We need a plug-in contact that grips a bus bar from both sides. One unit takes four: three for the phases and one for earth. Volume is 12,000 a year.

The bars are 6.35 mm thick, on edge, and run from 20 to 70 mm inside the duct's mounting face. A phase contact is fixed under a copper strap, 22.5 mm outside that face. The earth contact is fixed under the unit's steel floor, 3 mm outside it, so that earth connects first. Both seats have two 3 mm rivets, 9 mm apart along the bar.

For 32 mm below its seat, a phase contact passes through an insulating opening, at least 21.8 mm along the bar and 20.8 mm across.

Each phase contact carries 30 A, and faults reach 10 kA. Aim for about 25 N on each side of the bar. The unit may sit 1 mm off centre as it is pushed on.

The same piece serves phase and earth; only its seat differs. Its throat lies 55 mm below the seat, so a phase stab grips about 33 mm inside the duct's face and the earth stab about 52 mm. The earth stab thus makes contact 19.5 mm sooner.

It is a U with two spring leaves, 20 x 1.5 mm, in silver-plated phosphor bronze, which both conducts and springs. The free throat is about 1 mm wide. A 6.35 mm bar spreads each leaf by 2.65 mm, for an estimated 25 N; this and 10 kA are still to be tested. Bending stress at the foot is 25 × 54/7.5 = 180 MPa.

The tips flare to about 11 mm, so they still catch a bar that is 1 mm off centre. The two leaves give 60 mm², or 0.5 A/mm².

At 12,000 a year it is pierced and blanked in a die, then formed on a multi-slide. Inside bend radii are two thicknesses.

CAD program (CadQuery, mm):

```python
"""Stab, drawn upside down: its seat lies on z = 0 and its leaves point up."""

import math

import cadquery as cq

RIVET_PITCH = 9
RIVET_HOLE = 3.1
STAB_FOOT, STAB_T, STAB_W = 5, 1.5, 20
STAB_LEAF = [(98.5, 3, 50), (-38.5, 3, 9)]  # 1 open; each leaf presses a bus bar of 6.35 with 25 N


def bent(plane, t, first, bends):
    """Section of a bent strip that starts along +x and lies on y = 0."""
    x, y, heading = first, 0, 0
    lower, upper = [(first, 0)], [(first, t)]
    for angle, radius, straight in bends:
        turn = math.copysign(radius + t * (angle > 0), angle)
        x, y = x - turn * math.sin(heading), y + turn * math.cos(heading)
        heading += math.radians(angle)
        x, y = x + turn * math.sin(heading), y - turn * math.cos(heading)
        for step in (0, straight):
            x, y = x + step * math.cos(heading), y + step * math.sin(heading)
            lower.append((x, y))
            upper.append((x - t * math.sin(heading), y + t * math.cos(heading)))

    section = cq.Workplane(plane).moveTo(0, 0).lineTo(first, 0)
    for arc_end, line_end in zip(lower[1::2], lower[2::2]):
        section = section.tangentArcPoint(arc_end, relative=False).lineTo(*line_end)
    section = section.lineTo(*upper[-1])
    for line_end, arc_end in zip(upper[-2::-2], upper[-3::-2]):
        section = section.lineTo(*line_end).tangentArcPoint(arc_end, relative=False)
    return section.lineTo(0, t).close()


def sheared_corners(part, t):
    """The edges that run through the thickness of a bent strip."""
    return part.edges().filter(lambda e: abs(e.Length() - t) < 0.001)


leaf = bent("YZ", STAB_T, STAB_FOOT, STAB_LEAF).extrude(STAB_W / 2, both=True)
stab = leaf.union(leaf.mirror("XZ"))
stab = sheared_corners(stab, STAB_T).fillet(4)
rivet_holes = (
    cq.Workplane("XY")
    .rarray(RIVET_PITCH, 1, 2, 1)
    .circle(RIVET_HOLE / 2)
    .extrude(STAB_T)
)

result = stab.cut(rivet_holes)
```
